Please design the left wall of a small wooden drawer. Datum: middle of its lower front edge, x toward the drawer's inside, y to the rear, z up.

- The drawer front meets its end at y = 0, with cam pins at z = 43 and 75 (cam centres 34 mm along) and holes 10 mm deep for 6 x 25 dowels at z = 27 and 59.
- The drawer's back, 12 mm thick, butts against the inner face from y = 315, with screw pilots at z = 32 and 72.
- A 3 mm base, its underside at z = 13, comes in from the rear and enters the wall by 5.5 mm.
- A runner lies under the lower edge, with 3.5 x 12 screws at y = 54, 150 and 246.

The drawer carries 30 N and needs at least 70 mm of depth above its base. The table's top is 131 mm above the datum, and the drawer is lifted 16 mm to take it out. 10,000 a year, black.

The wall is 96 mm high. That gives 80 mm above the base and leaves 35 mm under the table's top, enough for the 16 mm lift. It is 335 mm long, so it runs 8 mm past the drawer's back and keeps the screws at y = 321 away from its end.

It is 15 mm MDF, which leaves 3 mm behind a standard 12 mm cam bore. The cam bores and countersunk screw holes open on the outer face, out of sight while the drawer is shut, and the inside stays smooth.

The base's groove is 3.5 mm wide and 6 mm deep, less than half the thickness. It runs from end to end, so the base can slide in before the back is fitted. Dowel holes 17 mm deep set the front square, and the cams pull it tight.

The board is sawn, eased along its upper edges, painted, and then bored and grooved.

The part in CadQuery (millimetres):

```python
"""Left drawer side."""

import cadquery as cq

BOARD = 15
SYSTEM = 32  # pitch of the 32 mm cabinet system
EASE = 0.5  # broken edges
CAM_SETBACK = 34
CAM_BORE = (15, 12)
PIN_BORE = (8, CAM_SETBACK)
PEG_IN_EDGE = (6.1, 17)
BOX_CLEAR = (4, BOARD)
BOX_SINK = 7
TRACK_PILOT = (2.5, 11)
FRONT_H = 142
BOX_H, BOX_RISE = 96, 12  # height of the sides, and of their lower edge above the front's
BOX_INSIDE_L, BOX_BACK_T, BOX_L = 315, 12, 335
GROOVE_Z, GROOVE_W, GROOVE_DEPTH = 13, 3.5, 6
BOX_SCREW_Z = (32, 72)
FRONT_Z = FRONT_H / 2 - BOX_RISE
TRACK_SCREW_Y = (54, 150, 246)

cam_z = [FRONT_Z - SYSTEM / 2, FRONT_Z + SYSTEM / 2]
peg_z = [FRONT_Z, FRONT_Z - SYSTEM]  # they set the front square and the box's width

outer_face = cq.Workplane("ZY", origin=(-BOARD / 2, 0, 0))  # local x is z, local y is y
front_end = cq.Workplane("XZ")
lower_edge = cq.Workplane("YX")  # local x is y

side = (
    cq.Workplane("XY")
    .box(BOARD, BOX_L, BOX_H, centered=(True, False, False))
    .faces(">Z").edges("|Y").chamfer(EASE)
)

groove = cq.Workplane("XY", origin=(BOARD / 2 - GROOVE_DEPTH, 0, GROOVE_Z)).box(
    GROOVE_DEPTH, BOX_L, GROOVE_W, centered=False
)
side = side.cut(groove)

# cam bores
side = side.copyWorkplane(outer_face).pushPoints([(z, CAM_SETBACK) for z in cam_z]).hole(*CAM_BORE)

# screw holes
side = (
    side.copyWorkplane(outer_face)
    .pushPoints([(z, BOX_INSIDE_L + BOX_BACK_T / 2) for z in BOX_SCREW_Z])
    .cskHole(BOX_CLEAR[0], BOX_SINK, 90)
)

# dowel holes
side = side.copyWorkplane(front_end).pushPoints([(0, z) for z in peg_z]).hole(*PEG_IN_EDGE)

# cam pin bores
side = side.copyWorkplane(front_end).pushPoints([(0, z) for z in cam_z]).hole(*PIN_BORE)

# runner pilots
side = side.copyWorkplane(lower_edge).pushPoints([(y, 0) for y in TRACK_SCREW_Y]).hole(*TRACK_PILOT)

result = side
```
